A steel worm at 5,900 rpm drives this wheel in the greased gearbox of a blind drive, and the wheel must also hold the blind when the motor is off. The worm is single start, right hand, module 0.5, with 8 mm pitch diameter; its axis passes 10.25 mm from the wheel's and 2.0 mm above the shoulder on which the wheel sits. The wheel's shaft offers a knurled seat of 5.05 mm diameter and 4.1 mm length above that shoulder, a fixed bush begins at 4.2 mm, and a gear of 5.84 mm tip radius turns 13.0 mm away. Torque is 0.085 N m in use and 0.2 N m when the chain is tugged; make 100,000 a year.

Sliding decides the material. At 5,900 rpm the worm's 8 mm pitch circle rubs at 2.5 m/s, so the wheel is phosphor bronze against steel.

The distance gives 2 × (10.25 - 4) / 0.5 = 25 teeth. They slant by the worm's lead angle, atan(0.5 / 8) = 3.6°. The rim is a plain cylinder without a throat, so the wheel can be lowered into mesh beside a worm that is already in place.

A 4 mm face is centred on the worm's axis and stays 0.2 mm below the bush. In a tug each tooth may see 0.2 N m / 6.25 mm = 32 N.

The 5 mm bore is pressed on the knurl with 0.05 mm of interference, and a 0.3 mm lead-in at the lower side starts it straight. Bore, rim and seating face are turned in one chucking and the teeth hobbed on them, so that they run true.

CAD program (build123d, mm):

```python
"""Worm wheel. Its teeth slant to the right by the worm's lead angle; one points along x at half height."""

import math
from build123d import *

DRAFT, CORE_DRAFT = 1, 0.6  # degrees, defaults of the functions below; the wheel itself has no draft
LEAD_IN = 0.3
PRESSURE = math.radians(20)
WORM_WHEEL = (25, 0.5, 0, 0.06)
WORM_PITCH_D = 8
HELIX = math.degrees(math.atan(WORM_WHEEL[1] / WORM_PITCH_D))  # the worm's lead angle, and the slant of the wheel's teeth
WORM_WHEEL_FACE = 4
WHEEL_BORE = 5
UP = (Align.CENTER, Align.CENTER, Align.MIN)


def lean(height, draft=DRAFT):
    """How far a drafted face moves over that height."""
    return abs(height) * math.tan(math.radians(draft))


def level(z):
    return Plane.XY.offset(z)


def post(at, d, root, tip, draft=CORE_DRAFT, mode=Mode.ADD):
    """A boss or hole that is d across at its tip and widens toward its root."""
    with Locations(Plane((*at, root), x_dir=(1, 0, 0), z_dir=(0, 0, tip - root))):
        if draft:
            Cone(d / 2 + lean(tip - root, draft), d / 2, abs(tip - root), align=UP, mode=mode)
        else:
            Cylinder(d / 2, abs(tip - root), align=UP, mode=mode)


def hole(at, d, mouth, bottom, draft=CORE_DRAFT):
    """A hole with a lead-in at its mouth."""
    post(at, d, mouth, bottom, draft, Mode.SUBTRACT)
    post(at, d - 0.2, mouth, mouth + math.copysign(LEAD_IN + 0.1, bottom - mouth), 45, Mode.SUBTRACT)


def tip_radius(gear):
    teeth, module, shift, _ = gear
    return module * (teeth / 2 + 1 + shift)


def gear_plan(z, gear):
    """Involute teeth with round roots; one tooth points along x."""
    teeth, module, shift, thinning = gear
    base, tip = module * teeth / 2 * math.cos(PRESSURE), tip_radius(gear)
    root = tip - 2.25 * module
    start = max(base, root + 0.25 * module)

    def point(radius, angle):
        return radius * math.cos(angle), radius * math.sin(angle)

    def flank(radius, middle, side):
        roll = math.acos(min(base / radius, 1))
        half = (math.pi / 2 + 2 * shift * math.tan(PRESSURE) - thinning / module) / teeth + math.tan(PRESSURE) - PRESSURE - math.tan(roll) + roll
        return point(radius, middle + side * half)

    radii, pitch, curves = (start, (start + tip) / 2, tip), 2 * math.pi / teeth, []
    for middle in (k * pitch for k in range(teeth)):
        rise, fall = [flank(r, middle, -1) for r in radii], [flank(r, middle, 1) for r in radii[::-1]]
        arcs = rise, (rise[-1], point(tip, middle), fall[0]), fall, (fall[-1], point(root, middle + pitch / 2), flank(start, middle + pitch, -1))
        curves += [Edge.make_three_point_arc(*arc) for arc in arcs]
    with BuildSketch(level(z)) as plan:
        make_face(curves)
    return plan.sketch


twist = math.degrees(2 * WORM_WHEEL_FACE * math.tan(math.radians(HELIX)) / (WORM_WHEEL[0] * WORM_WHEEL[1]))
with BuildPart() as wheel:
    add(Solid.extrude_linear_with_rotation(gear_plan(0, WORM_WHEEL).face().rotate(Axis.Z, -twist / 2), (0, 0, 0), (0, 0, WORM_WHEEL_FACE), twist))
    hole((0, 0), WHEEL_BORE, 0, WORM_WHEEL_FACE, 0)

result = wheel.part
```
